Installers need one fixed point on the robot's stand to measure from with a tape, to the nearest millimetre, when they place the stand and when they later check that it has not shifted.

The point belongs on the top face of the steel floor plate, 300 mm to the right of the plate's centre and 360 mm toward its rear. It must stay there for the life of the stand and survive a kick or a dropped spanner. The riser under the robot ends 46 mm to the left of the point. The robot's turning body passes overhead, with nothing lower than 200 mm above the plate. The room is clean, and is wiped down regularly. Build 200 a year.

A tape to the nearest millimetre needs something solid to hook on or butt against, and no machined face. A plain round post does that from every side, so its turn on the plate does not matter.

I saw it from 34.925 mm mild steel bar, 50 mm long. Its radius of 17.5 mm leaves about 28 mm to the riser, room for a welding torch and a wiping cloth. At 50 mm it stands clear of the plate for a tape and stays far below the turning body.

S235 welds straight to the steel plate, and a weld cannot work loose as a screwed post could. At this diameter a kick will not bend it. The sawn edges are tumbled, and the post is painted after welding so that the seam is covered too.

The part in FreeCAD (millimetres):

```python
"""Datum post."""

import FreeCAD as App
import Part
from FreeCAD import Vector

DATUM_D = 34.925
DATUM_H = 50

post = Part.makeCylinder(DATUM_D / 2, DATUM_H)

result = post
Part.show(result)
```
